A laboratory robot stands in the middle of a six-sided table. This panel is the table's clean surface around and under the robot's foot. Origin at the table's centre, x towards one corner of the table.

- Lies on a flat aluminium frame plate; no screw heads of its own may show.
- The robot's foot, 200 mm square, is clamped down on top of it.
- Four M10 bolts pass at (±80, ±80). They reach 14 mm below the foot and need at least 11 mm of thread in the frame.
- Two 6 mm locating pins pass at (58, ±92). They alone place the robot.
- Six outer panels start 254.5 mm from the centre. At least 30 mm of frame must show between them and this panel.
- Wiped daily with alcohol; plates get set down on it.
- 250 a year.

The bolts set the thickness. With 14 mm below the foot and 11 mm wanted in the frame, the panel may be 3 mm at most. I use 2 mm sheet, which leaves 12 mm of thread. The panel is bonded to the frame, which gives the stiffness and spares it any screws.

The outline is a hexagon, 250 mm from centre to corner and 433 mm across flats. That leaves a border of 254.5 − 216.5 = 38 mm. The corners are rounded by 3 mm.

The bolt holes are 12 mm, with 1 mm of room all round. The pin holes are 6.5 mm, so the panel never competes with the pins for the robot's position.

Aluminium 5052 is laser cut in one pass with all its holes, and nothing is bent. The edge is broken, and powder coating gives a surface that can be wiped.

The part in build123d (millimetres):

```python
"""Middle panel."""

import math
from collections import namedtuple
from build123d import *

LEAD_IN = 0.5
PITCH = {2: 0.4, 2.5: 0.45, 3: 0.5, 4: 0.7, 5: 0.8, 6: 1, 8: 1.25, 10: 1.5, 12: 1.75}  # ISO 261
CLEAR = {2: 2.4, 2.5: 2.9, 3: 3.4, 4: 4.5, 5: 5.5, 6: 6.6, 8: 9, 10: 11}  # ISO 273
SINK = {3: 6.8}  # ISO 10642
PANEL_T = 2
MIDDLE_PANEL_R = 250
FOOT_BOLTS = [(x, y) for x in (-80, 80) for y in (-80, 80)]
FOOT_DOWELS = [(58, -92), (58, 92)]


def polar(radius, angle, centre=(0, 0)):
    return (centre[0] + radius * math.cos(math.radians(angle)), centre[1] + radius * math.sin(math.radians(angle)))


def disc(d, *spots):
    with BuildSketch() as sketch:
        with Locations(*(spots or [(0, 0)])):
            Circle(d / 2)
    return sketch.sketch


def oblong(u0, u1, v0, v1, r=0):
    with BuildSketch() as sketch:
        with Locations(((u0 + u1) / 2, (v0 + v1) / 2)):
            RectangleRounded(abs(u1 - u0), abs(v1 - v0), r) if r else Rectangle(abs(u1 - u0), abs(v1 - v0))
    return sketch.sketch


def tile(w, h, r=0, at=(0, 0)):
    return oblong(at[0] - w / 2, at[0] + w / 2, at[1] - h / 2, at[1] + h / 2, r)


def outline(corners):
    """A polygon of corners (u, v) or (u, v, radius)."""
    if sum(a[0] * b[1] - a[1] * b[0] for a, b in zip(corners, [*corners[1:], corners[0]])) < 0:
        corners = corners[::-1]
    with BuildSketch() as sketch:
        Polygon(*[c[:2] for c in corners], align=None)
        for u, v, *radius in corners:
            if radius and radius[0]:
                fillet(sketch.vertices().sort_by_distance((u, v, 0))[0], radius[0])
    return sketch.sketch


def less(whole, *islands):
    with BuildSketch() as sketch:
        add(whole)
        for island in islands:
            add(island, mode=Mode.SUBTRACT)
    return sketch.sketch


ACROSS = {"x": Plane.YZ, "y": Plane.XZ, "z": Plane.XY}
ALONG = {"x": Vector(1, 0, 0), "y": Vector(0, 1, 0), "z": Vector(0, 0, 1)}


def pad(sketch, axis, start, end, mode=Mode.ADD):
    return extrude(Pos(ALONG[axis] * min(start, end)) * (ACROSS[axis] * sketch), abs(end - start), dir=ALONG[axis], mode=mode)


def spin(line, mode=Mode.ADD):
    return revolve(Plane.XZ * outline(line), Axis.Z, mode=mode)


def pilot_hole(c):
    """Diameter of the drill before a tap or reamer, and how much deeper it goes."""
    return (round(c.size - PITCH[c.size] + 0.01, 1), 2 * PITCH[c.size]) if c.kind == "tap" else (round(c.size - 0.2, 1), 1)


def machine(cuts, frame=Plane.XY):
    waste = []
    for c in cuts:
        inward = math.copysign(1, c.end - c.start)
        if c.kind == "face":
            waste.append(pad(tile(1500, 1500), c.axis, c.start - inward, c.end, Mode.PRIVATE))
        elif c.kind == "pocket":
            waste.append(pad(c.size, c.axis, c.start, c.end, Mode.PRIVATE))
        else:
            r, depth = c.size / 2, abs(c.end - c.start)
            line = [(0, 0), (r + LEAD_IN, 0), (r, LEAD_IN), (r, depth)] if c.kind == "seat" else [(0, 0), (r, 0), (r, depth)]
            if c.kind == "sink":
                r, mouth = CLEAR[c.size] / 2, SINK[c.size] / 2
                line = [(0, 0), (mouth, 0), (r, mouth - r), (r, depth)]
            if c.kind in ("tap", "ream"):
                d, deeper = pilot_hole(c)
                line += [(d / 2, depth), (d / 2, depth + deeper)]
            hole = spin([*line, (0, line[-1][1])], Mode.PRIVATE)
            mouths = [ACROSS[c.axis].from_local_coords(spot) + ALONG[c.axis] * c.start for spot in c.spots]
            waste += [Plane(mouth, z_dir=ALONG[c.axis] * inward) * hole for mouth in mouths]
    add([frame.location * solid for solid in waste], mode=Mode.SUBTRACT)


Slab = namedtuple("Slab", "sketch axis low high cuts")


def middle_panel_shape():
    return Slab(less(outline([(*polar(MIDDLE_PANEL_R, a), 3) for a in range(0, 360, 60)]), disc(12, *FOOT_BOLTS), disc(6.5, *FOOT_DOWELS)), "z", 0, PANEL_T, [])


shape = middle_panel_shape()

with BuildPart() as piece:
    pad(shape.sketch, shape.axis, shape.low, shape.high)
    if shape.cuts:
        machine(shape.cuts)

result = piece.part
```
